It closes the rear of a planet carrier and clamps the output bearing's inner ring. Positions: z rearward from the carrier's output face, angles about the axis.

- Flange: 39.98 across, rear face z 8.5, M3 threads at radius 17, at 30/150/270°.
- Bearing inner ring: 40 to 43.5 across, rear face z 8. A shim in front of it is picked to suit each cage, which nips the ring by 0.02 mm as it seats on the flange.
- Planets: 21.5 across, radius 13.5, at 90/210/330°; their washers end at z 16.3.
- Planet pins: 4.00 mm, fixed in the flange, ending at z 18.7. Each seat in flange and cage has a position zone 0.015 across, and any cage must fit any flange.
- Rotor hub: 12 across, passes through the middle; its disc is at z 20.4.
- Grease shield: bore 43.4.

A pin carries 543 N at peak, of which up to half comes here. Grease must stay in at both gaps. Make 1,500 a year.

A plate on three posts fits the gaps between the planets. The posts are 10 mm wide at the screws and taper to 3.2 mm inward, which keeps them 0.9 mm from the planets' teeth.

The part is turned from 7075 as a ring, drilled while solid, then milled away round the posts and reamed. One piece keeps seats and feet square.

At each post's outer edge a foot reaches 0.5 mm past the flange's face and presses on the bearing's inner ring. Three M3 screws, with heads sunk in counterbores, clamp it.

The pins locate the cage. Their seats are 4.03 mm: the 0.03 mm of play takes up both position errors, so parts interchange, with the shim picked anew. The price is that a pin may carry its load from the flange alone, without touching the cage. A 2.8 mm hole vents each seat.

The plate is 43 mm across with a 12.4 mm bore, leaving 0.2 mm to shield and hub to hold grease.

CAD program (CadQuery, mm):

```python
"""Planet cage. The carrier's rear half: the planet pins locate it, and its feet clamp the output bearing's inner ring on the flange."""

import math
import cadquery as cq

RIM_CHAMFER, LEAD_IN = 0.5, 0.3
CLEARANCE_HOLE = {2: 2.2, 2.5: 2.7, 3: 3.2}    # ISO 273, fine
DRILL_POINT, REAM_STOCK, REAM_SHORT = 140, 0.2, 0.6
PILOT_PLAY = 0.06
OUTPUT_BEARING = (40, 51, 5)
NEEDLES = (4, 7, 7)
WASHER_T = 0.3
Z_BEARING = 3
Z_BEARING_END = Z_BEARING + OUTPUT_BEARING[2]
GREASE_GAP = 0.2                               # all round the cage and the rotor's hub
MODULE = 0.5
SUN_TEETH, PLANET_TEETH, PLANETS = 12, 42, 3
ORBIT = MODULE * (SUN_TEETH + PLANET_TEETH) / 2
PLANET_ANGLES = [90 + k * 360 / PLANETS for k in range(PLANETS)]
POST_ANGLES = [a + 180 / PLANETS for a in PLANET_ANGLES]
PLANET_W, FLOAT = NEEDLES[2], 0.1
Z_GEARS = Z_BEARING_END + 0.5
Z_TEETH = Z_GEARS + WASHER_T
Z_PLANET = Z_TEETH + FLOAT
Z_RING_END = Z_PLANET + PLANET_W + FLOAT
PIN_D, PIN_L, Z_PIN, PIN_END_PLAY, PIN_VENT_D = NEEDLES[0], 14, 4.7, 0.1, 2.8
PIN_POSITION = 0.015                           # the zone of each pin's seat, in flange and cage alike
CAGE_SEAT_D = PIN_D + 2 * PIN_POSITION         # a stock oversize reamer; its play takes up both zones, so any cage fits any flange
CAGE_D, Z_CAGE_END, CAGE_RECESS_D, CAGE_FLOOR = 43, 19.9, 19, 1.7
Z_CAGE = Z_RING_END + WASHER_T
POST_TIP, POST_TIP_W, POST_W, POST_CORNER = 12.8, 3.2, 10, 1
CAGE_SCREW_R = 17
Z_CAGE_SCREW = 16
CAGE_COUNTERBORE = 5.8
HUB_D = 12


def polar(r, angle):
    return r * math.cos(math.radians(angle)), r * math.sin(math.radians(angle))


def ring_of(r, angles, z=0):
    return [(*polar(r, a), z) for a in angles]


def chamfered(corners):
    """The points of an outline whose corners are (r, z) or (r, z, chamfer)."""
    points = []
    for k, (r, z, *c) in enumerate(corners):
        for other in (corners[k - 1], corners[(k + 1) % len(corners)]) if c else ():
            share = c[0] / math.hypot(other[0] - r, other[1] - z)
            points.append((r + (other[0] - r) * share, z + (other[1] - z) * share))
        if not c:
            points.append((r, z))
    return points


def turned(corners):
    return cq.Workplane("XZ").polyline(chamfered(corners)).close().revolve(360, (0, 0, 0), (0, 1, 0))


def point_length(d):
    return d / 2 / math.tan(math.radians(DRILL_POINT / 2))


def blind_hole(d, depth, drill, further):
    """A tapped or reamed hole under z = 0, with the drilled end below it."""
    end = depth + further
    return turned([(0, 0), (d / 2, 0), (d / 2, -depth), (drill / 2, -depth), (drill / 2, -end), (0, -end - point_length(drill))])


CAGE_PILOT_D, CAGE_BORE = OUTPUT_BEARING[0] + PILOT_PLAY, HUB_D + 2 * GREASE_GAP
CAGE_SECTION = [
    (CAGE_BORE / 2, Z_GEARS), (CAGE_PILOT_D / 2, Z_GEARS), (CAGE_PILOT_D / 2, Z_BEARING_END), (CAGE_D / 2, Z_BEARING_END), (CAGE_D / 2, Z_CAGE_END, RIM_CHAMFER),
    (CAGE_RECESS_D / 2, Z_CAGE_END), (CAGE_RECESS_D / 2, Z_CAGE + CAGE_FLOOR), (CAGE_BORE / 2, Z_CAGE + CAGE_FLOOR, LEAD_IN)]


def gap_round_posts():
    side = [(POST_TIP, POST_TIP_W / 2), (CAGE_SCREW_R, POST_W / 2), (CAGE_D / 2 + 1, POST_W / 2)]
    base = cq.Workplane("XY", origin=(0, 0, Z_BEARING_END))
    height = Z_CAGE - Z_BEARING_END
    post = (
        base.polyline([(x, -y) for x, y in side] + side[::-1]).close()
        .extrude(height)
        .edges("|Z and (not >X)").fillet(POST_CORNER)
    )
    gap = cq.Workplane("XY", origin=(0, 0, Z_BEARING_END)).circle(CAGE_D).extrude(height)
    for angle in POST_ANGLES:
        gap = gap.cut(post.rotate((0, 0, 0), (0, 0, 1), angle))
    return gap


cage = turned(CAGE_SECTION).cut(gap_round_posts())

seat = blind_hole(CAGE_SEAT_D, Z_PIN + PIN_L + PIN_END_PLAY - Z_CAGE, PIN_D - REAM_STOCK, REAM_SHORT).rotate((0, 0, 0), (1, 0, 0), 180)
for place in ring_of(ORBIT, PLANET_ANGLES, Z_CAGE):
    cage = cage.cut(seat.translate(place))

top = cq.Workplane("XY", origin=(0, 0, Z_CAGE_END))
cage = cage.copyWorkplane(top).pushPoints(ring_of(ORBIT, PLANET_ANGLES)).hole(PIN_VENT_D)
cage = (
    cage.copyWorkplane(top)
    .pushPoints(ring_of(CAGE_SCREW_R, POST_ANGLES))
    .cboreHole(CLEARANCE_HOLE[3], CAGE_COUNTERBORE, Z_CAGE_END - Z_CAGE_SCREW)
)

result = cage
```
